In a small toy, two mirrored gear trains lie in open half-seats of a chassis. This part closes them. Datum: paper under the axle's middle; x right, y forward, z up.

- The chassis seats end at z = 7 ahead of y = −1.5, at 11.4 back to y = −4.9, and at 15.6 behind.
- Axles at z = 7 (1.5 mm at x = 4 to 5.6, 2 mm at x = 13.6 to 15.6); pins 1 mm, 10 long, centred on x = ±9.6, at y = −3.1, z = 11.4; motors 6 mm at x = ±9, z = 15.6, front at y = −6.5.
- Worms on the motors, 3.6 mm across, pull them forward with up to 1.6 N.
- Gear space: x = 5.6 to 13.6, up to z = 18.8.
- Chassis pins 1.4 mm at (±3.2, −15); screw bosses for 1.7 mm screws at (±15, −9.7, 15.6) and (±14.1, 10.4, 7).
- The front screws also hold a circuit board at z = 10.1.
- Each outer axle seat pushes up with 35 N.
- Motors must not turn or rattle; hair stays out.
- 200,000 a year.

Three rows of shafts at three heights need one lid, so its lower edge steps from z = 7 to 11.4 to 15.6 and completes every seat as it goes on. I mould both sides as one ABS piece joined by a 1.2 mm web. Two 1.5 mm holes over the chassis pins then line up both gear trains together.

The roof is 1.2 mm thick. The end walls are 1.9 mm where they bear on the axles: 35 N over 1.9 × 2 mm is about 9 MPa. Screws before and behind each axle share that lift.

A 1 mm rib hangs in front of each motor can and stops it being drawn forward; it clears the worm by 0.3 mm. Behind it a pocket holds a 1.5 mm foam pad in 1 mm of height, which presses the can into its cradle and takes up its tolerance.

The front lugs rise to z = 10.1 and serve as the board's spacers, so one screw a side holds both.

CAD program (CadQuery, mm):

```python
"""Gearbox cover."""

import math
import cadquery as cq

DRAFT = 0.7
LEAN = math.tan(math.radians(DRAFT))
GAP = 0.1  # between mouldings that lie in each other
CLEAR_D = 1.9
BOSS_D = 3.8
RIB = 1
TRIM_GAP = 0.05
WHEEL_D = 14
AXLE_Z = WHEEL_D / 2
AXLE_D = 1.5
JOURNAL_D = 2
PIN_D = 1
PIN_L = 10
PLAY = 0.12
MODULE = 0.3
WORM_WHEEL_TEETH = 18
PINION_TEETH = 9
GEAR_TEETH = 27
WORM_D = 3
PIN_LEAN = 35  # the compound gear stands over the axle, leaning back by this
GEAR_CENTRES = MODULE * (PINION_TEETH + GEAR_TEETH) / 2
PIN_Y = -GEAR_CENTRES * math.sin(math.radians(PIN_LEAN))
PIN_Z = AXLE_Z + GEAR_CENTRES * math.cos(math.radians(PIN_LEAN))
MOTOR_D = 6
MOTOR_X, MOTOR_Y, MOTOR_Z = 9, -6.5, PIN_Z + (MODULE * WORM_WHEEL_TEETH + WORM_D) / 2
THIN = 1.2
ROOM_X = (5.6, 13.6)
ROOM_Y = (MOTOR_Y, 4.9)
END_WALL = 2
ROOF_Z = MOTOR_Z + 3.2
STEP_Y = (-1.5, -4.9)
CRADLE_Y, COVER_PIN_X, COVER_PIN_D = -15, 3.2, 1.4
COVER_SCREW, BOARD_SCREW = (15, -9.7), (14.1, 10.4)  # on each side, behind and before the axle's outer seat; the front one also holds the board
LUG_T = 2.2
PAD, PAD_Y, PAD_SQUEEZE = (3, 4, 1.5), -11.3, 0.5  # foam that presses each motor into its cradle
PAD_Z = MOTOR_Z + MOTOR_D / 2 + PAD[2] - PAD_SQUEEZE
BOARD_Z = 10.1


def spindle(d, length, start, direction):
    """A round pin or hole with draft: d across at its start."""
    return cq.Workplane(obj=cq.Solid.makeCone(d / 2, d / 2 + length * LEAN, length, cq.Vector(*start), cq.Vector(*direction)))


def block(xs, ys, z0, z1):
    """A box with draft, of the given size at z1 and larger at z0."""
    width, depth, grow = xs[1] - xs[0], ys[1] - ys[0], (z1 - z0) * LEAN
    return (
        cq.Workplane("XY", origin=(sum(xs) / 2, sum(ys) / 2, z0))
        .rect(width + 2 * grow, depth + 2 * grow)
        .workplane(offset=z1 - z0)
        .rect(width, depth)
        .loft(ruled=True)
    )


HOUSING_X = (ROOM_X[0] - END_WALL, ROOM_X[1] + END_WALL)
HOUSING_Y = (ROOM_Y[0] - THIN, ROOM_Y[1] + THIN)


def below_joint(ahead=0.0):
    """The gearbox parts in three steps: through the axles, the gear pins and the motors."""
    return (
        cq.Workplane("YZ")
        .polyline([(50, -20), (50, AXLE_Z), (STEP_Y[0] + ahead, AXLE_Z), (STEP_Y[0] + ahead - 0.25, PIN_Z), (STEP_Y[1] + ahead, PIN_Z),
                   (STEP_Y[1] + ahead - 0.25, MOTOR_Z), (-50, MOTOR_Z), (-50, -20)])
        .close()
        .extrude(50, both=True)
    )


def seats(out=1.0):
    """The bores for the right axle, gear pin and motor; the first and the last run `out` beyond the gearbox."""
    inner, outer = (
        cq.Workplane("YZ", origin=(x, 0, AXLE_Z)).circle((d + PLAY) / 2).extrude(HOUSING_X[1] + out - x)
        for d, x in ((AXLE_D, HOUSING_X[0] - 0.3), (JOURNAL_D, MOTOR_X))
    )
    pin = cq.Workplane("YZ", origin=((sum(ROOM_X) - PIN_L - 0.2) / 2, PIN_Y, PIN_Z)).circle(PIN_D / 2 + 0.02).extrude(PIN_L + 0.2)
    motor = cq.Workplane("XZ", origin=(MOTOR_X, MOTOR_Y + 0.3, MOTOR_Z)).circle(MOTOR_D / 2 + 0.01).extrude(MOTOR_Y - CRADLE_Y + 2 + out)
    return [inner.union(outer), pin, motor]


def hood(xs, ys, top, grow):
    """The outside or the inside of the cover over one gear train, its front sloping."""
    slope = cq.Plane(origin=(0, ROOM_Y[1], PIN_Z), xDir=(1, 0, 0), normal=(0, 0.82, 0.57))
    front = cq.Workplane(slope).workplane(offset=grow).rect(100, 100).extrude(50)
    return block(xs, ys, AXLE_Z - 1, top).cut(front)


cover = hood((HOUSING_X[0] + 0.1, HOUSING_X[1] - 0.1), (HOUSING_Y[0], HOUSING_Y[1] - 0.1), ROOF_Z + THIN, THIN)
cover = cover.union(
    cq.Workplane("XZ", origin=(MOTOR_X, HOUSING_Y[0] + 0.2, MOTOR_Z))
    .circle(MOTOR_D / 2 + THIN)
    .extrude(HOUSING_Y[0] - CRADLE_Y + 0.8)
)
cover = cover.union(
    cq.Workplane("XY", origin=(0, CRADLE_Y - 1.8, MOTOR_Z))
    .box(MOTOR_X - MOTOR_D / 2 - 0.4, HOUSING_Y[0] - CRADLE_Y + 1.8, THIN, centered=False)
)
cover = cover.union(
    block((-PAD[0] / 2 - THIN, PAD[0] / 2 + THIN), (-PAD[1] / 2 - THIN, 4), MOTOR_Z + 1, PAD_Z + THIN)
    .translate((MOTOR_X, PAD_Y, 0))
)

# rear lug
cover = cover.union(cq.Workplane("XY", origin=(*COVER_SCREW, MOTOR_Z)).circle(BOSS_D / 2).extrude(THIN))
cover = cover.union(block((-2.6, 0.4), (-BOSS_D / 2 + 0.2, 2.4), 0, THIN).translate((*COVER_SCREW, MOTOR_Z)))

# front lug, with the board's spacer
cover = cover.union(spindle(BOSS_D, BOARD_Z - AXLE_Z, (*BOARD_SCREW, BOARD_Z), (0, 0, -1)))
cover = cover.union(
    block((-3.6, 1.3), (HOUSING_Y[1] - BOARD_SCREW[1] - 0.6, 0), 0, LUG_T).translate((*BOARD_SCREW, AXLE_Z))
)

cover = cover.cut(below_joint(TRIM_GAP))
cover = cover.cut(hood(ROOM_X, (ROOM_Y[0] + 0.1, ROOM_Y[1] - 0.1), ROOF_Z, 0))
for seat in seats():
    cover = cover.cut(seat)

# stops the motor's can, which the worm's thrust draws forward
stop_z = MOTOR_Z + WORM_D / 2 + 2 * MODULE
cover = cover.union(
    cq.Workplane("XY", origin=(MOTOR_X, MOTOR_Y + 0.05, stop_z))
    .box(3.6, RIB, ROOF_Z + 0.3 - stop_z, centered=(True, False, False))
)

cover = cover.cut(
    block(*[(-size / 2 - 2 * GAP, size / 2 + 2 * GAP) for size in PAD[:2]], MOTOR_Z, PAD_Z)
    .translate((MOTOR_X, PAD_Y, 0))
)
lug_top = cq.Workplane("XY", origin=(0, 0, MOTOR_Z + THIN))
cover = cover.copyWorkplane(lug_top).pushPoints([(COVER_PIN_X, CRADLE_Y)]).hole(COVER_PIN_D + GAP)
cover = cover.copyWorkplane(lug_top).pushPoints([COVER_SCREW]).hole(CLEAR_D)
cover = cover.cut(spindle(CLEAR_D, BOARD_Z - AXLE_Z, (*BOARD_SCREW, AXLE_Z), (0, 0, 1)))

result = cover.mirror("YZ", union=True)
```
